A cover is needed over the gears and motor of a small solar toy. Millimetres from the middle axle's centre line, at the middle of the base's width: x left, head toward -y, z up.

- It closes at z = 0 on a base 21.6 wide, from y = -28.9 to 24.8, with 2.0 pegs, 3 high, at (-10.4, -11.6) and (10.4, -26.6).
- Axles of 2.0 cross at y = -20, 0, 20. The base alone locates them fore and aft. Its middle seat runs on outside the right wall to x = -13.6, toward the output gear, and is to be covered there too. Behind it a gear 14.6 across turns at y = 9, z = 0, from x = -11.2 to -13.1.
- A 5.3 pinion passes the right wall at y = 4.77, z = 7.95. Pin bosses 3.4 across pass at y = 9 (right) and ±10 (left), z = 0.
- One gear reaches z = 14.5 at x = -7.4 to -8.9, y = 4.8.
- Press a 6 x 4 sponge on the motor down to z = 7.0, at (0, -8.8).
- The back shell, with a solar panel in it, rests at z = 14.8. Over the nose its underside falls, to z = 13.2 at y = -28.9. Its bosses, 3.6 (y = -14.4) and 4.4 (y = 14.4), reach down to z = 8 and take 1.7 screws from below.
- Two 0.6 leads leave the tail at x = 6, z = 4.5, in an open clip of the base, 3.4 wide and 5.6 high.
- 10 N on the back. 200,000 a year; keep it light.

Nearly everything inside is laid in from above, so the cover is a tub turned upside down, moulded in ABS with 0.9 mm walls and a degree of draft. Its half seats are 0.2 mm wider than the base's fore and aft, so they cannot pinch an axle.

Notches open at the lower edge let the walls drop over the pinion and the pin bosses. An H-shaped rib under the roof presses on the sponge. The shell's bosses enter two wells 0.3 mm larger than they are, and the screws pass through 1.9 mm holes below.

One gear stands higher than the roof's underside at 13.9 mm, so the roof has a window of 18.6 x 17.2 mm there. With a second one at the tail it saves about 0.4 g, and the shell and its panel close both. A tooth in the tail notch holds the leads down. The nose carries two round studs, formed by a slide.

The model, in CadQuery:

```python
"""Housing."""

from math import cos, radians, sin, tan
import cadquery as cq

WALL = 0.9
DRAFT, CORE_DRAFT = 1.0, 0.6
ROOM = 0.35  # round what turns
LEAD_IN = 0.3
AXLE_PITCH = 20.0
AXLE_YS = (-AXLE_PITCH, 0, AXLE_PITCH)
SEAT_D = 2.15
SEAT_RELIEF = 0.2
KNURL_ROOM_L = 0.8
PIN_BOSS_R = 1.7
HUB_X = 14.7
MOTOR_D = 6.0
SPONGE = (6.0, 4.0, 3.0)
SPONGE_SQUEEZE = 0.32
LEAD_D = 0.6
LEAD_X = 6.0
LEAD_Z = 4.5
CLIP_W = 3.4
CLIP_PINCH = 0.1
CLIP_MOUTH = 0.5
CLIP_PLAY = 0.15
MOTOR_PINION, FIRST_WHEEL = (0.3, 10, 0.4, 0.9, 1.45), (0.3, 40, -0.4, 1.2, 1.25)
FIRST_PINION, SECOND_WHEEL = (0.3, 12, 0.3, 1.0, 1.45), (0.3, 42, -0.3, 1.2, 1.25)
COARSE_PINION, COARSE_WHEEL = (0.5, 8, 0.4, 0.9, 1.25), (0.5, 28, -0.4, 1.0, 1.25)
AXLE_WHEEL = (0.4, 30, 0, 1.0, 1.25)
IDLER_WHEEL = (0.4, 20, 0, 1.0, 1.25)
SECOND_WAY, FIRST_WAY, MOTOR_WAY = 118, 186, 223  # direction of each shaft from the one that it drives
HALF = 10.8
TAIL_Y, CHEEK_Y, JAW, MOUTH_Y = 24.8, -21.3, (6.3, -28.9), -27.0
TAIL_R, JAW_R, MOUTH_R, INSIDE_R = 1.5, 1.2, 5.0, 0.4
ROOF_Z, BROW_Y, BROW_R, JAW_Z = 14.8, -20.0, 6.0, 12.2
POST_D = 3.8
PEG_POSTS = ((-10.4, -11.6), (10.4, -26.6))
PEG_D = 2.0
PEG_HOLE_L = 5.0
PEG_PLAY = 0.2
SCREW_POSTS = ((0, -14.4), (0, 14.4))  # each screw clamps base and housing to a boss of the shell
BOSS_DS = (3.6, 4.4)  # the rear boss can't enter the front well, so the shell goes on one way only
BOSS_Z, BOSS_PLAY = 8.0, 0.3
SCREW_HOLE_D = 1.9
POST_CORE_D, POST_TAPER = 1.6, 0.1
PILASTER_Y, PILASTER_W, PILASTER_OUT = -15.8, 2.4, 0.6
BUTTRESS_Y, BUTTRESS_W, BUTTRESS_H = -0.7, 1.3, 6.3
STUD_D, STUD_AT, STUD_L, STUD_SLOT = 3.0, (6.3, -29.3, 8.0), 4.0, (2.0, 0.5, 0.3)
WEB_X = -14.4
SHELF_END_Y = 1.4
ROOF_WINDOWS = (((0, 2.3), (18.6, 17.2)), ((0, 20.8), (18.0, 4.6)))  # they save weight, and shell and panel shut them


def polar(r, angle, about=(0, 0)):
    return about[0] + r * cos(radians(angle)), about[1] + r * sin(radians(angle))


def centres(a, b):
    return a[0] * (a[1] + b[1]) / 2


def tip_r(gear):
    module, teeth, shift, addendum, _ = gear
    return module * (teeth / 2 + shift + addendum)


def tapered(x0, x1, y0, y1, height):
    """A block drawn up from the floor by height, with sides that lean in."""
    return (
        cq.Workplane("XY")
        .center((x0 + x1) / 2, (y0 + y1) / 2)
        .rect(x1 - x0, y1 - y0)
        .extrude(height, taper=DRAFT)
    )


def cone(at, z, bottom_r, top_r, height):
    """An upright cone whose foot is at the height z."""
    return cq.Solid.makeCone(bottom_r, top_r, height, cq.Vector(at[0], at[1], z))


THIRD_AT = (centres(COARSE_PINION, COARSE_WHEEL), 0)
SECOND_AT = polar(centres(COARSE_PINION, COARSE_WHEEL), SECOND_WAY, THIRD_AT)
FIRST_AT = polar(centres(FIRST_PINION, SECOND_WHEEL), FIRST_WAY, SECOND_AT)
MOTOR_AT = polar(centres(MOTOR_PINION, FIRST_WHEEL), MOTOR_WAY, FIRST_AT)
IDLER_YS = (-centres(AXLE_WHEEL, IDLER_WHEEL), centres(AXLE_WHEEL, IDLER_WHEEL))
SPONGE_AT = (0, MOTOR_AT[0])
SPONGE_Z = MOTOR_AT[1] + MOTOR_D / 2 + SPONGE[2] * (1 - SPONGE_SQUEEZE)  # where the housing's rib presses on it
CLIP_Z = LEAD_Z + LEAD_D + CLIP_MOUTH
FAR = 60  # reach of a cut that goes right through
lean = tan(radians(CORE_DRAFT))


def hull_plan(inset=0):
    """The outline that base and housing share, with a notched nose, but without the corner for the front post."""
    outline = (
        cq.Workplane("XY")
        .polyline([
            (-HALF, TAIL_Y), (-HALF, CHEEK_Y), (-JAW[0], JAW[1]), (0, MOUTH_Y),
            JAW, (HALF, CHEEK_Y), (HALF, TAIL_Y),
        ])
        .close()
    )
    if inset:
        outline = outline.offset2D(-inset, "intersection")
    return (
        cq.Sketch()
        .face(outline.val())
        .vertices(">Y").fillet(TAIL_R - inset)
        .reset()
        .vertices("<Y").fillet(INSIDE_R if inset else JAW_R)
        .reset()
        .vertices(cq.selectors.NearestToPointSelector((0, MOUTH_Y, 0))).fillet(MOUTH_R + inset)
        .reset()
    )


def clip_mouth(bottom, inset=0):
    """A clip's slot from the height bottom up, with its lead-in, seen from the tail."""
    half, flare = LEAD_D - CLIP_PINCH / 2 - inset, LEAD_D - CLIP_PINCH / 2 - inset + CLIP_MOUTH
    side = [(half, bottom), (half, CLIP_Z - CLIP_MOUTH), (flare, CLIP_Z), (flare, CLIP_Z + WALL)]
    return [(LEAD_X + x, z) for x, z in side] + [(LEAD_X - x, z) for x, z in side[::-1]]


def axle_seats(relief):
    """The base locates the axles fore and aft; the halves in the housing are wider by relief, so that they never pinch."""
    return (
        cq.Workplane("YZ")
        .pushPoints([(y, 0) for y in AXLE_YS])
        .slot2D(SEAT_D + relief, SEAT_D)
        .extrude(HUB_X, both=True)
    )


def at_screws(ds, grow, z0, z1):
    """A drafted post round each screw, whose foot is grow larger than its diameter in ds."""
    return [
        cone(at, z0, (d + grow) / 2, (d + grow) / 2 + (z1 - z0) * lean, z1 - z0)
        for at, d in zip(SCREW_POSTS, ds)
    ]


def sponge_rib():
    """An H under the roof, which presses on the motor's sponge"""
    height = ROOF_Z - SPONGE_Z
    grow = 2 * height * lean
    top = cq.Workplane("XY", origin=(*SPONGE_AT, ROOF_Z))
    bar = top.rect(SPONGE[0] - WALL, WALL + grow).extrude(-height, taper=CORE_DRAFT)
    for x in (-(SPONGE[0] - WALL) / 2, (SPONGE[0] - WALL) / 2):
        leg = (
            cq.Workplane("XY", origin=(SPONGE_AT[0] + x, SPONGE_AT[1], ROOF_Z))
            .rect(WALL + grow, SPONGE[1] + grow)
            .extrude(-height, taper=CORE_DRAFT)
        )
        bar = bar.union(leg)
    return bar


def hull(inset):
    """The housing's body, or with inset the room in it. The roof falls toward the nose, under the shell's head."""
    roof = ROOF_Z - inset
    side = (
        cq.Workplane("YZ")
        .polyline([
            (FAR, -WALL), (FAR, roof), (BROW_Y, roof),
            (JAW[1] - WALL, JAW_Z - inset), (JAW[1] - WALL, -WALL),
        ])
        .close()
        .extrude(FAR, both=True)
        .edges(cq.selectors.NearestToPointSelector((0, BROW_Y, roof)))
        .fillet(BROW_R - inset)
    )
    # a corner for the front post
    corner = tapered(0, HALF - inset, PEG_POSTS[1][1] + inset, 0, ROOF_Z + WALL)
    return (
        cq.Workplane("XY")
        .placeSketch(hull_plan(inset))
        .extrude(ROOF_Z + WALL, taper=DRAFT)
        .union(corner)
        .intersect(side)
    )


def housing_outside():
    """The housing, filled, with all that is formed from above and from the front."""
    outside = hull(0)
    cap_x = WEB_X + KNURL_ROOM_L
    wall_x = -HALF + WALL / 2
    # covers the middle axle out to the output gear
    outside = outside.union(tapered(cap_x, wall_x, -SEAT_D / 2 - WALL, SHELF_END_Y, SEAT_D / 2 + WALL))
    # stands on the cap, against the wall
    outside = outside.union(
        tapered(cap_x, wall_x, BUTTRESS_Y - BUTTRESS_W / 2, BUTTRESS_Y + BUTTRESS_W / 2, BUTTRESS_H)
    )
    # pilaster
    outside = outside.union(
        tapered(
            -HALF - PILASTER_OUT, -HALF + PILASTER_OUT,
            PILASTER_Y - PILASTER_W / 2, PILASTER_Y + PILASTER_W / 2,
            ROOF_Z - 2 * WALL,
        )
    )
    for post, height in zip(PEG_POSTS, (ROOF_Z, JAW_Z)):
        outside = outside.union(
            cq.Workplane(obj=cone(post, 0, POST_D / 2, POST_D / 2 - height * lean, height))
        )
    for x in (-STUD_AT[0], STUD_AT[0]):  # two round studs on the jaws
        at = (x, *STUD_AT[1:])
        stud = cq.Solid.makeCone(
            STUD_D / 2, STUD_D / 2 + STUD_L * tan(radians(DRAFT)), STUD_L, cq.Vector(*at), cq.Vector(0, 1, 0)
        )
        outside = outside.union(cq.Workplane(obj=stud).edges("<Y").fillet(INSIDE_R))
        slot = (
            cq.Workplane(cq.Plane(origin=at, xDir=(1, 0, 0), normal=(0, 1, 0)))
            .slot2D(*STUD_SLOT[:2])
            .extrude(STUD_SLOT[2])
        )
        outside = outside.cut(slot)
    for post in PEG_POSTS:  # the posts are cored from the top
        outside = outside.cut(
            cone(post, PEG_HOLE_L + WALL, POST_CORE_D / 2 - POST_TAPER, POST_CORE_D / 2 + POST_TAPER, ROOF_Z)
        )
    for well in at_screws(BOSS_DS, BOSS_PLAY, BOSS_Z, ROOF_Z):  # wells for the shell's bosses
        outside = outside.cut(well)
    for at, d in zip(SCREW_POSTS, BOSS_DS):
        r = (d + BOSS_PLAY) / 2
        outside = outside.cut(cone(at, ROOF_Z - LEAD_IN, r, r + LEAD_IN, LEAD_IN))
    return outside


room = hull(WALL)
for post in PEG_POSTS:
    room = room.cut(cone(post, 0, POST_D / 2 - POST_TAPER / 2, POST_D / 2 + POST_TAPER, ROOF_Z))
room = room.cut(sponge_rib())
for post in at_screws((SCREW_HOLE_D, SCREW_HOLE_D), 2 * WALL, 0, BOSS_Z):
    room = room.cut(post)
for post in at_screws(BOSS_DS, BOSS_PLAY + 2 * WALL, BOSS_Z - WALL, ROOF_Z):
    room = room.cut(post)

housing = housing_outside().cut(room).cut(axle_seats(SEAT_RELIEF))

notches = [
    (-HALF, SECOND_AT, tip_r(COARSE_PINION) + ROOM),
    (-HALF, THIRD_AT, PIN_BOSS_R + ROOM),
    *[(HALF, (y, 0), PIN_BOSS_R + ROOM) for y in IDLER_YS],
]
for x, (y, z), r in notches:  # the walls straddle the second gear's pinion and the pins' bosses
    notch = cq.Workplane("YZ", origin=(x, 0, 0))
    if z:
        foot = r + z * tan(radians(DRAFT))
        notch = (
            notch.moveTo(y - foot, 0)
            .lineTo(y - r, z)
            .threePointArc((y, z + r), (y + r, z))
            .lineTo(y + foot, 0)
            .close()
        )
    else:
        notch = notch.center(y, z).circle(r)
    housing = housing.cut(notch.extrude(1.5 * WALL, both=True))

# the tail clip fills this notch, and a tooth shuts the clip on the leads
tail = cq.Workplane("XZ", origin=(0, TAIL_Y, 0))
clip_h = CLIP_Z + CLIP_PLAY
clip_foot = CLIP_W / 2 + CLIP_PLAY
clip_top = clip_foot - clip_h * lean
clip_notch = (
    tail.polyline([
        (LEAD_X - clip_foot, 0), (LEAD_X + clip_foot, 0),
        (LEAD_X + clip_top, clip_h), (LEAD_X - clip_top, clip_h),
    ])
    .close()
    .extrude(1.5 * WALL, both=True)
)
tooth = (
    cq.Workplane("XZ", origin=(0, TAIL_Y, 0))
    .polyline(clip_mouth(LEAD_Z + LEAD_D / 2, CLIP_PINCH))
    .close()
    .extrude(1.5 * WALL, both=True)
)
housing = housing.cut(clip_notch.cut(tooth))

for post in PEG_POSTS:
    peg_r = (PEG_D + PEG_PLAY) / 2
    housing = housing.cut(cone(post, 0, peg_r, peg_r - PEG_HOLE_L * lean, PEG_HOLE_L))
    housing = housing.cut(cone(post, 0, PEG_D / 2 + LEAD_IN, PEG_D / 2, LEAD_IN))
for post in SCREW_POSTS:
    housing = housing.cut(cone(post, 0, SCREW_HOLE_D / 2 + BOSS_Z * lean, SCREW_HOLE_D / 2, BOSS_Z))
for at, size in ROOF_WINDOWS:
    window = (
        cq.Workplane("XY", origin=(*at, ROOF_Z - 1.5 * WALL))
        .rect(*size)
        .extrude(2 * WALL)
        .edges("|Z")
        .fillet(INSIDE_R)
    )
    housing = housing.cut(window)

result = housing
```
